When a robot arm swings too far sideways, this piece must stop it softly, at either end of the swing. It lies on a flat shelf round the yaw axis and is held by a boss that spans radii 29 to 46 mm and 15° each way from straight ahead, 9 mm high; a hub of 24 mm radius fills the middle, a pulley turns 10.7 mm above the shelf, with a rope round its rim that hangs 0.3 mm lower, from 46.7 mm radius outward, and others start 47 mm to either side. The moving stop spans radii 25 to 46 mm and 53° each way from straight behind when the arm is level and ahead; it hangs from the pulley to 0.7 mm above the shelf, and its upright edges are rounded by 2 mm. Contact should begin at 77° of swing, the drive can press with 90 N m, and 60 are needed a year.

One piece can serve both ends if it wraps round the boss and shows an end face to each side. The stop's edge has to meet it at 77°, so each face lies at 180 - 53 - 77 = 50° from straight ahead. That puts 35° of rubber, 22 mm at the stop's mean radius, between the stop and the boss. Three degrees more swing squeezes it by 2 mm.

The ring runs from 25 mm radius, 1 mm clear of the hub, to 50 mm, which leaves 4 mm of rubber inside and outside the boss. It is 10 mm thick: 1 mm above the boss, 0.7 mm below the pulley and 0.4 mm below the rope, which comes over its outer edge near one end of the swing. A squeeze of 2 mm is 9% of the rubber's length and can swell it by about 0.4 mm, so a test must show whether it rubs on the rope. If it does, it must be milled to 9 mm, flush with the boss, which raises the pressure worked out below to 18 MPa.

Polyurethane of 95 Shore A suits the load. The drive's 90 N m is 2.5 kN at 35.5 mm, or about 16 MPa on the flat part of the face; how far that squeezes it is to be tested. It is milled from plate, since 60 a year wouldn't pay for a mould, and bonded round the boss.

CAD program (build123d, mm):

```python
"""Yaw buffer."""

import math
from build123d import *

YAW_RANGE = 80
STOP_BOSS = (29, 46, 15)
DOG = (25, 46, 53)
YAW_SQUEEZE = 3  # the stop dog squeezes the yaw buffer over so many degrees at each end
YAW_BUFFER, YAW_BUFFER_T = (25, 50, 180 - DOG[2] - YAW_RANGE + YAW_SQUEEZE), 10


def sin(degrees):
    return math.sin(math.radians(degrees))


def cos(degrees):
    return math.cos(math.radians(degrees))


def polar(radius, degrees):
    return radius * cos(degrees), radius * sin(degrees)


def sector(inner, outer, half, corner=2):
    """A part of a ring, so many degrees each way from the x axis."""
    with BuildSketch(mode=Mode.PRIVATE) as shape:
        with BuildLine():
            for radius in (inner, outer):
                CenterArc((0, 0), radius, -half, 2 * half)
            for angle in (-half, half):
                Line(polar(inner, angle), polar(outer, angle))
        make_face()
        fillet(shape.vertices(), corner)
    face = shape.face()
    return face if face.normal_at().Z > 0 else -face


with BuildPart() as buffer:
    with BuildSketch():
        add(sector(*YAW_BUFFER))
        add(sector(*STOP_BOSS), mode=Mode.SUBTRACT)
    extrude(amount=YAW_BUFFER_T)

result = buffer.part
```
